In a powered knee joint, this part carries three planet gears and turns the lower leg's arm. Heights are from the face that meets the arm.

- Arm: 20 mm pilot bore, 2.3 mm deep; six M4 screws on a 30 mm circle, reaching 6 mm in.
- Bearing: 40 mm bore, from 5 to 12 mm. Its inner ring is 43.9 mm across at the face.
- Planets: 22.8 mm over the teeth, at 15.5 to 25.5 mm, 120° apart on a 16.2 mm radius. They run on 5 x 20 mm dowels, with a 0.3 mm shim on each side.
- A cap at 26 mm holds the dowels' far ends. Its three M3 screws stand on a 16 mm radius midway between the planets and reach 7 mm in.
- A 3 x 50 mm rod on the axis, with its foot at 7 mm, carries an encoder magnet and must stay straight.
- Peak torque 20 Nm, both ways.
- 200 a year.

At peak torque each dowel carries 20 / (3 × 0.0162) = 412 N, shared between this part and the cap. Aluminium 7075 holds that easily and stays light.

Pilot and bearing journal are turned in one chucking, so arm and bearing share an axis. The shoulder is 43 mm across, which backs the inner ring and clears the outer one.

Three 8 mm posts, milled from the solid, rise 11 mm between the planets to meet the cap. They stand on a 17 mm radius, 1 mm outside their screws, which leaves 1.2 mm to the planets' teeth. The space between the faces gives planets and shims 0.4 mm of play.

The dowel holes are 4.975 mm wide and 4.5 mm deep, for a firm press. The rod's hole is 2.99 mm: a light press that doesn't bend it. The arm's M4 threads are 7.5 mm deep and lie beside the dowels, not under them.

The part in CadQuery (millimetres):

```python
"""Carrier. The face that meets the arm lies at z = -3.5, and the planets are above it."""

import math
import cadquery as cq


def polar(r, angle, centre=(0, 0)):
    return centre[0] + r * math.cos(math.radians(angle)), centre[1] + r * math.sin(math.radians(angle))


def spread(r, count, first=0):
    return [polar(r, first + k * 360 / count) for k in range(count)]


def turn(profile):
    """Revolves a half section (diameter, z) about an upright axis."""
    return cq.Workplane("XZ").polyline([(d / 2, z) for d, z in profile]).close().revolve(360, (0, 0, 0), (0, 1, 0))


def turned(spots, profile):
    tool = turn(profile).val()
    return cq.Workplane("XY").pushPoints(spots).eachpoint(lambda loc: tool.moved(loc))


def seat(spots, d, mouth, floor):
    """Bores with a lead-in."""
    lead = math.copysign(LEAD, floor - mouth)
    return turned(spots, [(0, mouth), (d + 2 * LEAD, mouth), (d, mouth + lead), (d, floor), (0, floor)])


def tapped(spots, m, mouth, floor):
    """Blind threads; the core hole goes three pitches further."""
    core = m - PITCH[m]
    end = floor + math.copysign(3 * PITCH[m], floor - mouth)
    tip = end + math.copysign(core * DRILL_POINT, floor - mouth)
    return turned(spots, [(0, mouth), (m, mouth), (m, floor), (core, floor), (core, end), (0, tip)])


PITCH = {2: 0.4, 2.5: 0.45, 3: 0.5, 4: 0.7}
DRILL_POINT = 0.182  # 140 degrees, as a share of the diameter
LEAD = 0.3  # lead-in chamfer
PRESS = 0.007
DOWEL_GRIP = 0.025
BOND = 0.04  # the pilot's play in the arm's bore
MODULE = 0.6
SUN_TEETH, PLANET_TEETH = 18, 36
GEAR_LOW = 12
GEAR_HIGH = 22
FIRST_PLANET = 90
PLANETS = spread(MODULE * (SUN_TEETH + PLANET_TEETH) / 2, 3, FIRST_PLANET)
PLANET_PIN = (5, 20)
OUTPUT_BEARING = (40, 52, 7)
INNER_BEARING_Z = 1.5
JOURNAL_D, CARRIER_D = OUTPUT_BEARING[0] + PRESS, 43
LINK_OUT = -3.5
FLANGE_PILOT_D, FLANGE_PILOT_L, FLANGE_SCREWS, FLANGE_THREAD = 20, 2, spread(15, 6), 7.5
CARRIER_FACE, CAP_FACE = GEAR_LOW - 0.5, GEAR_HIGH + 0.5
CARRIER_POSTS, CARRIER_POST_D, POST_THREAD = spread(17, 3, FIRST_PLANET + 60), 8, 8
PIN_FLOOR, ROD_FLOOR, ROD = 7, 3.5, (3, 50)
ROD_GRIP = 0.01  # a light press fit: the slender rod carries only the magnet and must stay straight
CARRIER_CAP_SCREWS = spread(16, 3, FIRST_PLANET + 60)
CARRIER_SHOULDER = INNER_BEARING_Z + OUTPUT_BEARING[2]
CARRIER_PROFILE = [(0, LINK_OUT - FLANGE_PILOT_L), (FLANGE_PILOT_D - BOND - 2 * LEAD, LINK_OUT - FLANGE_PILOT_L), (FLANGE_PILOT_D - BOND, LINK_OUT - FLANGE_PILOT_L + LEAD), (FLANGE_PILOT_D - BOND, LINK_OUT),
                   (JOURNAL_D - 1, LINK_OUT), (JOURNAL_D, LINK_OUT + 0.5), (JOURNAL_D, CARRIER_SHOULDER), (CARRIER_D, CARRIER_SHOULDER), (CARRIER_D, CARRIER_FACE), (0, CARRIER_FACE)]

posts = (
    cq.Workplane("XY", origin=(0, 0, CARRIER_FACE))
    .pushPoints(CARRIER_POSTS)
    .circle(CARRIER_POST_D / 2)
    .extrude(CAP_FACE - CARRIER_FACE)
)

carrier = (
    turn(CARRIER_PROFILE)
    .union(posts)
    .cut(seat(PLANETS, PLANET_PIN[0] - DOWEL_GRIP, CARRIER_FACE, PIN_FLOOR))
    .cut(seat([(0, 0)], ROD[0] - ROD_GRIP, CARRIER_FACE, ROD_FLOOR))
    .cut(tapped(CARRIER_CAP_SCREWS, 3, CAP_FACE, CAP_FACE - POST_THREAD))
    .cut(tapped(FLANGE_SCREWS, 4, LINK_OUT, LINK_OUT + FLANGE_THREAD))
)

result = carrier
```
